Seven cables and air tubes, in a bundle 10.7 mm across, pass from a robot's elbow into its rolling forearm through a gear unit whose hollow shaft spins at up to 3,500 rpm. A tube has to shield them. Datum: the gear unit's output face; plus is towards the forearm.

- The tube is carried by the forearm flange alone, in an 18.05 mm bore from 0 to +13.
- The spinning bore is 19 mm, from −1 to −48, and the pulley on it ends at −52.
- A plastic mouthpiece snaps over each end. It covers 9 mm of the tube and catches 0.35 mm deep in a groove between 7 and 9 mm from the end. It must stay 1 mm clear of the pulley.
- The harness may push the rear end sideways with 20 N.
- One per arm, 300 a year.

The tube hangs 62 mm out of its seat with only 0.5 mm of air to the spinning bore, so stiffness decides the material. In stainless, 18 mm outside with a 1.5 mm wall, 20 N at the end bends it by about 0.003 mm. Acetal of the same size would bend by about 0.2 mm, nearly half the gap, and it takes adhesive badly, while steel can simply be bonded into the flange.

The bore of 15 mm leaves room for the 10.7 mm bundle to twist.

The length of 84 mm follows from the ends. In front, 9 mm stand out of the flange for one mouthpiece. Behind, the tube runs to −62, so the other mouthpiece ends 1 mm short of the pulley.

Each groove is 2 mm wide and 0.4 deep, a little deeper than the catch, and leaves 1.1 mm of wall. Drawn tube is turned and grooved in one chucking, then tumbled to take off the edges.

The part in CadQuery (millimetres):

```python
"""Forearm sleeve. z = 0 is its front end, at +22 from the gear unit's output face, and z runs to the rear."""

import cadquery as cq

J4_SLEEVE = (18, 1.5, 84)  # stainless tube, turned to size: outside, wall, length
MOUTH = (24, 14, 9, 4)  # an acetal bell mouth snaps over each of its ends: outside, bore, length on the tube, radius of the bell
SLEEVE_GROOVE = (2, 0.4)
SLEEVE_GROOVES = (MOUTH[2] - SLEEVE_GROOVE[0], J4_SLEEVE[2] - MOUTH[2])


def sleeve(d, wall, length):
    return cq.Workplane("XY").circle(d / 2).circle(d / 2 - wall).extrude(length)


d, (width, depth) = J4_SLEEVE[0], SLEEVE_GROOVE
groove = sleeve(d, depth, width)
tube = sleeve(*J4_SLEEVE)
for z in SLEEVE_GROOVES:
    tube = tube.cut(groove.translate((0, 0, z)))

result = tube
```
